We need the left edge member of a field robot's roof frame. It ties five cross members together and holds the outer edge of a solar module.

Datum: machine centre plane, frame top, front face of the foremost cross member.
- The cross members end 1,060 mm from the centre plane. The first is 30 × 30 mm and centred at 15 mm. Four more, 30 wide and 60 high, are centred at 80, 318, 1,408 and 1,563 mm. All are flush with the frame top.
- The module lies on the frame top as far as 1,070 mm out. Two clamps hold it with M6 screws from above, 1,079 mm out, at 328 and 1,348 mm.
- Nothing may stand above the frame top or more than 1,095 mm out.

Allow 250 N m of upright bending where the cross members join, from a blocked wheel. It lives outdoors, in rain and dust. 12 a year.

The rail has to join flush with members 60 mm high, so I use the same height: 30 × 60 × 2 box tube in 6063-T6. It is sawn to 1,578 mm, which covers everything from the front face of the first cross member to the rear face of the last. It is welded to their ends and powder-coated with the frame.

The weakest section is at the front clamp screw, because the hole lies in the top wall right beside a weld. There the section modulus is about 4,450 mm³, so 250 N m gives 56 MPa. Welded 6063 keeps a yield of about 65 MPa, so it holds, with little to spare.

A 2 mm wall is too thin for an M6 thread. The two 9 mm holes therefore take blind rivet nuts, and a small countersink lets their heads sit low under the clamps. They lie 4 mm outboard of the rail's middle, where the clamps need them.

CAD program (build123d, mm):

```python
"""Left side rail.

The origin is the middle of the rail; x runs inward to the machine's centre plane, y to the rear, z up.
The centre plane lies at x = 1075, the frame top at z = 30 and the first cross member's front face at y = -789.
FRAME_FRONT, FRAME_REAR and CLAMP_Y count from a line 12 mm ahead of that face.
"""

from build123d import *

DOWN = (0, 0, -1)
RIVET_NUT_HOLE = 9
RAIL_W = 30
RAIL_H = 60
RAIL_WALL = 2
FRAME_X, FRAME_FRONT, FRAME_REAR = 1090, 12, 1590
CLAMP_Y = (340, 1360)
CLAMP_X = 1079


def outline(points, plane=Plane.XY):
    """A closed sketch through (x, y) or (x, y, corner radius)."""
    area = sum(a[0] * b[1] - a[1] * b[0] for a, b in zip(points, points[1:] + points[:1]))
    with BuildSketch(plane) as sketch:
        Polygon(*[p[:2] for p in (points if area > 0 else points[::-1])], align=None)
        for x, y, radius in (p for p in points if len(p) == 3):
            fillet(sketch.vertices().sort_by_distance((x, y, 0))[0], radius)
    return sketch.sketch


def box_tube(plane, width, height, wall, length):
    with BuildSketch(plane) as section:
        RectangleRounded(width, height, wall)
        Rectangle(width - 2 * wall, height - 2 * wall, mode=Mode.SUBTRACT)
    extrude(section.sketch, length)


def hole(at, along, d, depth, **more):
    return dict(at=tuple(at), along=tuple(along), d=d, depth=depth, **more)


def rivet_nut_hole(at, along):
    return hole(at, along, RIVET_NUT_HOLE, 8, countersink=RIVET_NUT_HOLE + 1)


def drill(holes):
    """Drilled holes with their points; threads stand at the major diameter."""
    for h in holes:
        r, point = h["d"] / 2, 0.3 * h["d"]
        mouth = h.get("tap", h.get("ream", h["d"])) / 2
        sink = h.get("countersink", 2 * mouth) / 2 - mouth
        section = [(0, -1), (mouth + sink, -1)] + ([(mouth + sink, 0), (mouth, sink)] if sink else [])
        section += [(mouth, h["tap_depth"]), (r, h["tap_depth"]), (r, h["depth"])] if "tap" in h else [(mouth, h["depth"])]
        frame = Plane(h["at"], z_dir=h["along"])
        side = Plane(h["at"], x_dir=frame.x_dir, z_dir=-frame.y_dir)
        revolve(outline(section + [(0, h["depth"] + point)], side), Axis(h["at"], h["along"]), mode=Mode.SUBTRACT)


SIDE_RAIL_L, SIDE_RAIL_Y = FRAME_REAR - FRAME_FRONT, (FRAME_FRONT + FRAME_REAR) / 2


def side_rail_holes(side):
    return [rivet_nut_hole((side * (CLAMP_X - FRAME_X + RAIL_W / 2), y - SIDE_RAIL_Y, RAIL_H / 2), DOWN) for y in CLAMP_Y]


def make_right_side_rail():
    with BuildPart() as rail:
        box_tube(Plane.ZX.offset(-SIDE_RAIL_L / 2), RAIL_H, RAIL_W, RAIL_WALL, SIDE_RAIL_L)
        drill(side_rail_holes(1))
    return rail.part


piece = make_right_side_rail()

with BuildPart() as other:
    mirror(piece, about=Plane.YZ)

result = other.part
```
